Each side of a robot's forearm has an open belt drive that needs a slim, removable cover that is dust-tight and stays dry inside for 30 minutes under 1 m of water (IP67). Both sides have the same rim and screw holes, and the part is to fit either.

Origin: the wrist axis on the casting's flat rim; x points to the tool. The rim's outline ends in a 43 mm radius about the origin. From there it widens evenly to 47.7 mm above and below at its square rear end, x −231, where the corners have a 6 mm radius. M3 threads (x, z): (38.2, 0), (−129, ±40.8), (−224, ±42.8).

Highest inside is a screw head on the wrist axis, 12.2 mm above the rim; motor shafts reach 12 mm. A foam ring, 3 mm high and stuck to the cover inside the screws, must end up 2 mm high. 800 arms are built a year, with two covers each. That makes 1,600 covers a year.

Slimness decides this one. The roof's inner face lies 14 mm above the rim, 1.8 mm over the highest screw head. With a 2.5 mm roof the cover stands 16.5 mm proud.

The outline is symmetrical above and below, so the same piece turned over fits the other side. One mould serves for 1,600 a year, in ABS.

The low height limits the edge to a 9 mm radius outside and 5 mm inside. The M3 heads sit only 6.2 mm above the rim, in 6.5 mm wells that open through the side wall; an M3 × 12 then has 5.8 mm in the casting. Five screws hold it: one at the round tip and two pairs along the flanks.

Sealing needs a stiff, wide edge, so the side wall is 4 mm. A 1 mm skirt locates the foam, a rebate with its roof 2 mm off the casting sets its height, and pads under the screws touch the casting. Walls, wells and holes all have draft in the pull direction.

CAD program (build123d, mm):

```python
"""Forearm cover, drawn in the forearm's place: the wrist axis is at x = 426, z = 0, and the casting's rim at y = -58; the cover stands out from it toward -y."""

import math
from collections import namedtuple
from build123d import *

FORE = 426
STOCK = 2.5
DRAFT = 1
SHELL, NOTCH_WALL, PIN_DRAFT = 2.5, 2.2, 0.7  # covers: roof, wall of a screw's notch, and the draft of its hole
SEAM = 0.8
RIM = 4  # a casting's rim and its cover's side wall: the gasket is stuck to the cover, and lies between the two with its whole width
COVER_GAP = 2
COVER_SKIRT = 1
PAD_WALL = 1
LUG_WALL = 3.6
TIGHT = 0.02
CLEAR = {3: 3.4, 4: 4.5, 5: 5.5, 6: 6.6, 8: 9, 10: 11}
HEAD = {3: 5.5, 4: 7, 5: 8.5, 6: 10, 8: 13}  # ISO 4762
Reducer = namedtuple("Reducer", "size ratio rated peak od flange pcd screws screw body depth high out_d out_pcd out_screws out_screw grams")
J1_GEAR = Reducer(32, 100, 137, 333, 142, 11, 132, 12, 5, 115, 17.5, 36, 97, 72, 12, 5, (2340, 1040, 260))  # light hollow unit; its bearing takes 580 N m of tilt
J3_GEAR = Reducer(25, 80, 82, 178, 104, 11, 95, 8, 5, 86, 18, 36, 62, 42, 8, 6, (820, 440, 90))  # light high-torque unit with input shaft
J4_GEAR = Reducer(17, 100, 24, 54, 84, 7, 74, 12, 3, 64, 28.5, 20, 54, 40, 12, 3, (680, 200, 120))  # hollow unit
J5_GEAR = Reducer(17, 100, 16, 37, 80, 14.5, 74, 8, 3, 41, 0, 22.7, 62, 48, 8, 4, (310, 290, 60))  # thin unit
J6_GEAR = Reducer(14, 80, 10, 30, 70, 14.5, 64, 6, 3, 34, 0, 23.5, 56, 47, 8, 3, (240, 220, 40))  # high-torque unit of full length: the black ring of the wrist
OUTPUT_PIN = {J1_GEAR: 5, J3_GEAR: 4, J4_GEAR: 3, J5_GEAR: 3, J6_GEAR: 3}
THIN_FRONT = 30
Bearing = namedtuple("Bearing", "bore od wide")
J5_BEARING = Bearing(30, 42, 7)
Tooth = namedtuple("Tooth", "pitch wide line back groove deep")
HTD3 = Tooth(3, 6, 0.38, 0.85, 2, 1.3)
Belt = namedtuple("Belt", "tooth driver teeth span")  # teeth on the motor and on the driven pulley
J5_BELT = Belt(HTD3, 40, 40, 156)
J6_BELT = Belt(HTD3, 48, 40, 105)
FRAME = 8
FORE_FLOOR = 6.2
EDGE_M3 = 4.8
CONE_FRONT = 182
CONE_SCREWS = (82, 72)
CONE_SPIGOT = 70
CONE_DOWEL_Y = 46
FORE_HALF = 49
FORE_TIP_R = 44
FORE_POD_X = 194
FORE_SEAM = 58
FORE_Y = 74.5
FORE_EDGE = 9
FORK_Y = 42
FORE_SCREW_X = (202, 297)
PRONG_IN = 41
PRONG_OUT = 48
PRONG_PAD = 62
WRIST_PLATE_SCREWS = (28, 60)
WAYS = {"+X": (1, 0, 0), "-X": (-1, 0, 0), "+Y": (0, 1, 0), "-Y": (0, -1, 0), "+Z": (0, 0, 1), "-Z": (0, 0, -1)}
Holes = namedtuple("Holes", "kind places d depth")  # kind: drill, tap, ream, seat (H7, with a lead-in) or sink (flat-bottomed)


def facing(way, x=0, y=0, z=0):
    """A place on a face that looks that way."""
    return Plane((x, y, z), x_dir=(0, 1, 0) if way[1] == "X" else (1, 0, 0), z_dir=WAYS[way]).location


def around(place, pcd, angles):
    return [place * Rot(0, 0, a) * Pos(pcd / 2, 0) for a in angles]


def ring(place, pcd, count, start=0):
    return around(place, pcd, [start + 360 * k / count for k in range(count)])


def corners(place, a, b):
    return [place * Pos(i * a / 2, j * b / 2) for i, j in ((1, 1), (-1, 1), (-1, -1), (1, -1))]


def lift(places, high):
    return [p * Pos(0, 0, high) for p in places]


def polar(centre, radius, angle):
    return centre[0] + radius * math.cos(math.radians(angle)), centre[1] + radius * math.sin(math.radians(angle))


def lean(high, angle=DRAFT):
    return high * math.tan(math.radians(angle))


def tapped(places, d, depth):
    return Holes("tap", places, d, depth)


def clear(places, d, depth):
    return Holes("drill", places, CLEAR[d], depth)


def seat(place, d, depth):
    return Holes("seat", [place], d, depth)


def faced(places, d, over=STOCK):
    """A cast pad, cut down to these places."""
    return Holes("sink", lift(places, over), d, over)


def output_pin(place, gear, depth, tight=TIGHT):
    """The hole of the dowel that clocks a link to this reducer's output."""
    return Holes("ream", around(place, gear.out_pcd, [180 / gear.out_screws]), OUTPUT_PIN[gear] - tight, depth)


def rim_screws(way, y, spots):
    """Screws along a cover's edge: x, z and the angle at which each one's notch opens."""
    return [Plane((x, y, z), x_dir=(math.cos(math.radians(a)), 0, math.sin(math.radians(a))), z_dir=WAYS[way]).location for x, z, a in spots]


def fore_half(x, y=0):
    return FORE_HALF - (FORE_HALF - FORE_TIP_R) * (x - CONE_FRONT) / (FORE - CONE_FRONT) - lean(y)


FORE_SPOTS = [(FORE + FORE_TIP_R - lean(FORE_SEAM) - EDGE_M3, 0, 0),
              *((x, s * (fore_half(x, FORE_SEAM) - EDGE_M3), s * 90) for x in FORE_SCREW_X for s in (1, -1))]
J5_CAP_AT, J6_SLEEVE_AT = facing("-Y", FORE, -PRONG_OUT), facing("+Y", FORE, PRONG_OUT)
J5_MOTOR_AT = facing("-Y", FORE - J5_BELT.span, -PRONG_OUT) * Rot(0, 0, 180)
J6_MOTOR_AT = facing("+Y", FORE - J6_BELT.span, PRONG_OUT)
SLEEVE_PCD = 51
FORE_HOLES = {
    "cone seat": seat(facing("-X", CONE_FRONT), CONE_SPIGOT, FRAME + 2),
    "cone screws": tapped(corners(facing("-X", CONE_FRONT), *CONE_SCREWS), 6, 11),
    "dowel": Holes("ream", [facing("-X", CONE_FRONT, CONE_DOWEL_Y, 0)], 4, 5),
    "cap face": faced([J5_CAP_AT], PRONG_PAD + 2),
    "cap seat": seat(J5_CAP_AT, THIN_FRONT, PRONG_OUT - PRONG_IN + STOCK),
    "output screws": clear(ring(J5_CAP_AT, J5_GEAR.out_pcd, J5_GEAR.out_screws), 4, PRONG_OUT - PRONG_IN + STOCK),
    "output pin": output_pin(J5_CAP_AT, J5_GEAR, PRONG_OUT - PRONG_IN + STOCK, 0),
    "J5 plate screws": tapped(corners(J5_MOTOR_AT, *WRIST_PLATE_SCREWS), 4, PRONG_OUT - FORK_Y),
    "right cover screws": tapped(rim_screws("-Y", -FORE_SEAM, FORE_SPOTS), 3, 7),
    "sleeve face": faced([J6_SLEEVE_AT], PRONG_PAD + 2),
    "sleeve seat": seat(J6_SLEEVE_AT, J5_BEARING.od, PRONG_OUT - PRONG_IN + STOCK),
    "sleeve screws": tapped(ring(J6_SLEEVE_AT, SLEEVE_PCD, 6), 3, PRONG_OUT - PRONG_IN + STOCK),
    "J6 plate screws": tapped(corners(J6_MOTOR_AT, *WRIST_PLATE_SCREWS), 4, PRONG_OUT - FORK_Y),
    "left cover screws": tapped(rim_screws("+Y", FORE_SEAM, FORE_SPOTS), 3, 7),
}
FORE_SLOPE = math.degrees(math.asin((FORE_HALF - FORE_TIP_R) / (FORE - CONE_FRONT)))


def slab(outline, high, edge=0, angle=DRAFT):
    """An outline drawn up along z with draft, its top edge rounded."""
    with BuildPart() as block:
        extrude(outline, amount=high, dir=(0, 0, 1))
        draft([f for f in block.faces() if abs(f.normal_at().Z) < 0.5], Plane.XY, angle)
        if edge:
            fillet(block.faces().sort_by(Axis.Z)[-1].edges(), edge)
    return block.part


def notch(wide, high):
    """A round-ended slot that opens toward +x, with draft."""
    with BuildSketch() as outline:
        with Locations((12, 0)):
            SlotCenterToCenter(24, wide)
    return slab(outline.sketch, high, angle=-DRAFT)


def inset(outline, by):
    with BuildSketch() as smaller:
        add(outline)
        if by:
            offset(amount=-by, kind=Kind.INTERSECTION, mode=Mode.REPLACE)
    return smaller.sketch


def fore_outline(wall=0, start=FORE_POD_X, corner=7):
    tip = polar((FORE, 0), FORE_TIP_R, 90 - FORE_SLOPE)
    half = tip[1] + lean(tip[0] - start, FORE_SLOPE)
    with BuildSketch() as outline:
        with BuildLine():
            Polyline(tip, (start, half), (start, -half), (tip[0], -tip[1]))
            ThreePointArc((tip[0], -tip[1]), (FORE + FORE_TIP_R, 0), tip)
        make_face()
        fillet(outline.vertices().group_by(Axis.X)[0], corner)
    return inset(outline.sketch, wall)


def screw_pins(places, floor, screw):
    """The screw holes of a cover, which widen toward its rim."""
    r = CLEAR[screw] / 2
    return [p * Solid.make_cone(r + lean(floor, PIN_DRAFT), r, floor) for p in places]


def screw_pad(screw):
    """It lands on the casting: the screw clamps solid, and the seam keeps its width."""
    with BuildSketch() as outline:
        with Locations((0.6, 0)):
            SlotCenterToCenter(1.2, CLEAR[screw] + 2 * PAD_WALL)
    return slab(outline.sketch, COVER_GAP, angle=-3)


def rebate(outline):
    """The gasket's room behind a cover's skirt, from the casting's face up."""
    return slab(inset(outline, COVER_SKIRT), COVER_GAP, angle=3)


def cover(outside, inside, room, places, floor, screw, root=0):
    """A shell with a notch at each screw; the notch's floor stands on a lug of the wall, whose root may be rounded."""
    well = HEAD[screw] + 1
    with BuildPart() as hollow:
        add(inside)
        if root:
            for place in places:
                add(place * notch(well + 2 * (NOTCH_WALL - lean(floor - SHELL)), 50), mode=Mode.SUBTRACT)
                fillet([edge for edge in hollow.edges(Select.NEW) if Plane(place).to_local_coords(edge.center()).Z > COVER_GAP], root)
        else:
            with Locations(*lift(places, floor - SHELL)):
                add(notch(well + 2 * NOTCH_WALL, 50), mode=Mode.SUBTRACT)
            with Locations(*places):
                add(notch(CLEAR[screw] + 2 * LUG_WALL, floor - 1), mode=Mode.SUBTRACT)
    with BuildPart() as shell:
        add(outside)
        add(hollow.part, mode=Mode.SUBTRACT)
        add(room, mode=Mode.SUBTRACT)
        with Locations(*places):
            add(screw_pad(screw))
        with Locations(*lift(places, floor)):
            add(notch(well, 50), mode=Mode.SUBTRACT)
        add(screw_pins(places, floor, screw), mode=Mode.SUBTRACT)
    return shell.part


outline = fore_outline
seam = FORE_SEAM
top = FORE_Y
edge = FORE_EDGE
places = FORE_HOLES["right cover screws"].places
floor = FORE_FLOOR
screw = 3

outside, inside = (Plane.XZ.offset(seam + SEAM) * slab(outline(lean(seam) + wall), top - seam - SEAM - roof, edge - wall) for wall, roof in ((0, 0), (RIM, SHELL)))

result = cover(outside, inside, Plane.XZ.offset(seam) * rebate(outline(lean(seam))), places, floor, screw)
```
